- The load-bearing core of a prosthetic foot, with foam moulded round it. Two a year.
- Datum: the centre of its top face at the foot bolt; x toward the toe, depths downward.
- Above: a rigid aluminium plate on the top face, reaching to x 64.
- Bolt: M10 from below, inside a metal sleeve 15.9 mm across with a 30 mm flange. The sleeve takes the preload.
- Two 5 mm dowels stand 6 mm into the top face at x ±20.
- Loads, upward and repeated: 1,540 N at x 156, depth 46 mm; 1,470 N at x 120.
- Room: the foam's underside is about 50 mm deep from the ball to the toe, and some foam must remain below the keel. A shoe of size 44 goes over it.
- It should flex a few millimetres at the toe, and be light.

The toe load presses the keel up against the plate's front end at x 64, so bending peaks there: 1,540 N × 92 mm = 142 N m. From there it falls toward the tip, and the depth falls with it.

Acetal is tough, springy and easy to mill from plate. I allow it 30 MPa under repeated load. At x 64 the keel is about 36 mm deep and 40 mm wide, which gives 17 MPa. At x 75 it is 32 mm deep and sees about 19, and at x 112, 25 mm deep, about 19 again. The tip is 10 mm deep.

Flutes 12 mm high on both sides follow the neutral line and leave a 14 mm web. They take out material that hardly works in bending, and the foam keys into them.

At the bolt the keel is 26 mm thick, with a 16 mm hole for the sleeve. The dowel holes are 5.2 mm wide and 7 mm deep, so the dowels never bottom.

The part in CadQuery (millimetres):

```python
"""Keel. An I-beam of even strength, for a whole step's load on its tip. Heights count from the ankle pin, 42 mm above the top face."""

import math
import cadquery as cq

DRILL_POINT = 140
BASE_BOTTOM = -30
ANCHOR_T = 12
ANCHOR_HALF = 20
FOOT_TOP = BASE_BOTTOM - ANCHOR_T
DOWEL_X = 20
KEEL_BOTTOM = -68
DOWEL_CLEAR, KEEL_DOWEL_DEPTH = 5.2, 7
LIMITER_SEAT = 16
KEEL = [(-28, FOOT_TOP, 3), (72, FOOT_TOP, 1), (75, -48, 11), (112, -61, 80), (160, -78, 3), (160, -88, 3), (112, -86, 120), (60, -77, 80), (22, KEEL_BOTTOM, 30), (-22, KEEL_BOTTOM, 6), (-28, -58, 6)]
KEEL_PLAN = [(-29, 16, 0), (15, 20, 60), (80, 20, 60), (161, 17, 0)]  # x, half width, corner radius
KEEL_FLUTE, KEEL_FLUTE_W, KEEL_WEB = [(26, -55), (62, -60), (92, -68), (110, -73)], 12, 14  # along its neutral line, on both sides


def tan(angle):
    return math.tan(math.radians(angle))


def blunt_polygon(corners):
    """A sketch through (u, v, corner radius)."""
    points = [c[:2] for c in corners]
    shape = cq.Sketch().polygon(points + points[:1])
    for u, v, radius in corners:
        if radius:
            shape = shape.reset().vertices(cq.selectors.NearestToPointSelector((u, v, 0))).fillet(radius)
    return shape.reset()


def symmetric_polygon(half):
    """A sketch through (x, y, corner radius) and their mirror images across x."""
    return blunt_polygon([*half, *[(x, -y, r) for x, y, r in half[::-1]]])


def point_of(d):
    return d / 2 / tan(DRILL_POINT / 2)


def blind_hole(place, d, depth):
    """The tool for a hole into -z of place. It ends in the drill's point."""
    return (
        cq.Workplane("XZ", origin=place)
        .polyline([(0, 0), (d / 2, 0), (d / 2, -depth), (0, -depth - point_of(d))])
        .close()
        .revolve(360, (0, 0), (0, 1))
    )


def flute(side):
    """The tool for the flute on one side of the web."""
    tool = None
    for a, b in zip(KEEL_FLUTE, KEEL_FLUTE[1:]):
        du, dv = b[0] - a[0], b[1] - a[1]
        slot = (
            cq.Workplane("XZ", origin=(0, -side * KEEL_WEB / 2, 0))
            .center((a[0] + b[0]) / 2, (a[1] + b[1]) / 2)
            .slot2D(math.hypot(du, dv) + KEEL_FLUTE_W, KEEL_FLUTE_W, math.degrees(math.atan2(dv, du)))
            .extrude(side * ANCHOR_HALF)
        )
        tool = tool.union(slot) if tool else slot
    return tool


def keel_blank():
    plan = cq.Workplane("XY").placeSketch(symmetric_polygon(KEEL_PLAN)).extrude(100, both=True)
    keel = (
        cq.Workplane("XZ")
        .placeSketch(blunt_polygon(KEEL))
        .extrude(2 * ANCHOR_HALF, both=True)
        .intersect(plan)
    )
    for side in (-1, 1):
        keel = keel.cut(flute(side))
    return keel


keel = keel_blank().cut(cq.Workplane("XY").circle(LIMITER_SEAT / 2).extrude(2 * KEEL_BOTTOM))
for side in (-1, 1):
    keel = keel.cut(blind_hole((side * DOWEL_X, 0, FOOT_TOP), DOWEL_CLEAR, KEEL_DOWEL_DEPTH))

result = keel
```
